A small camera rides beside a robot's tool, and this part holds it and its two plastic shells. The origin is the middle of the seam between the shells; z runs backward, away from the view. The robot's Ø88 end housing has its axis parallel to z at x = -77 mm, with two M4 threads at y = ±7, z = 23 and a 9 mm hole for leads at z = 13. Its full diameter begins at z = 5; in front of that lie a lamp ring and the tool flange, Ø88 as well, which are slid on from the front after this part is fitted. The shells are 42 × 58 mm inside at the seam, with 10 mm corners. The camera, 70 g and 3 W, has its back at z = -2 and M3 threads at y = ±11; its leads leave from the middle. The rear shell's two screw bosses end at z = 3, at x = 14, y = ±11. Toward the housing that shell has a notch for this part, 29 mm wide at the seam, 28.4 mm at its top and 31.3 mm high, with room for a foam strip squeezed to 1.3 mm. Four M3 posts for the front cover stand on a 25 × 41 mm pattern. The camera must keep its aim while the wrist turns at 225°/s. 500 a year.

The camera's aim depends on this piece alone, so I make it one solid part with no joint of its own. It is milled from a 6061-T6 block in two set-ups on a five-axis mill, which also gives the camera's 3 W a metal path to the housing.

The deck is 41.5 × 57.5 mm and 5 mm thick, from z = -2 to 3. It fits inside both shells with about 0.2 mm all round, so it centres them on each other. Its holes take the camera's screws, the hood's screws and the threads for the four posts, and a 12 mm hole in the middle passes the leads.

The neck is 26 mm wide and 30 mm high. Its end is hollowed to a 44 mm radius, so it sits on the round housing and cannot rock. At that radius all the way down, the hollow would leave the lamp ring and the tool flange no clearance where they slide past its lowest 5 mm. So it is opened to a 44.5 mm radius from z = 0 to 5.5, which gives them 0.5 mm and still leaves 24.5 mm of its height on the housing. Two M4 screws go right through it, about 21.5 mm of metal, and the 9 mm lead hole runs below them, so no wire shows.

The part in build123d (millimetres):

```python
"""Camera bracket."""

from build123d import *

CLEARANCE = {2: 2.4, 2.5: 2.9, 3: 3.4, 4: 4.5, 5: 5.5, 6: 6.6, 8: 9, 10: 11, 14: 15.5}
MODULE = 88
POD_X = 77
POD_HOOD = ((0, 46, 62, 12), (18, 44.5, 60, 12), (32, 39, 54, 12), (41, 29, 43, 11), (45, 16, 28, 7))  # z, depth, width, corner
POD_WALL = 2
POD_POSTS = (25, 41)
NECK_WIDTH, NECK_HEIGHT, NECK_X = 26, 30, -12
NECK_SCREW_Y, NECK_SCREW_Z, NECK_HOLE, NECK_HOLE_Z = 7, 23, 9, 13
NECK_RELIEF, NECK_RELIEF_Z = 0.5, 5.5  # room for the lamp ring and the tool flange to slide past, and how far up it goes
DECK_FRONT, DECK_BACK = 2, 3  # the bracket's deck on either side of the seam
HOOD_BOSSES, CAMERA_SCREWS = ((14, 11), (14, -11)), ((0, 11), (0, -11))
CAMERA_HOLE = 12


def deck_outline():
    """The bracket's deck, which centres both shells."""
    with BuildSketch(mode=Mode.PRIVATE) as deck:
        _, depth, width, corner = POD_HOOD[0]
        inset = POD_WALL + 0.25
        RectangleRounded(depth - 2 * inset, width - 2 * inset, corner - inset)
    return deck.sketch


def neck_outline():
    with BuildSketch(mode=Mode.PRIVATE) as neck:
        with Locations((NECK_X, 0)):
            Rectangle(POD_X / 2, NECK_WIDTH, align=(Align.MAX, Align.CENTER))
        with Locations((-POD_X, 0)):
            Circle(MODULE / 2, mode=Mode.SUBTRACT)
    return neck.sketch


with BuildPart() as bracket:
    extrude(Pos(0, 0, -DECK_FRONT) * deck_outline(), amount=DECK_FRONT + DECK_BACK)
    extrude(neck_outline(), amount=NECK_HEIGHT)
    with Locations((-POD_X, 0)):  # half of this cylinder lies below the neck
        Cylinder(MODULE / 2 + NECK_RELIEF, 2 * NECK_RELIEF_Z, mode=Mode.SUBTRACT)
    with Locations((0, 0, DECK_BACK)):
        Hole(CAMERA_HOLE / 2)
        with GridLocations(*POD_POSTS, 2, 2):
            Hole(3 / 2)
        with Locations(*HOOD_BOSSES, *CAMERA_SCREWS):
            Hole(CLEARANCE[3] / 2)
    with Locations(Plane.YZ.offset(NECK_X)):
        with Locations((0, NECK_HOLE_Z)):
            Hole(NECK_HOLE / 2, NECK_HEIGHT)
        with Locations((-NECK_SCREW_Y, NECK_SCREW_Z), (NECK_SCREW_Y, NECK_SCREW_Z)):
            Hole(CLEARANCE[4] / 2, NECK_HEIGHT)

result = bracket.part
```
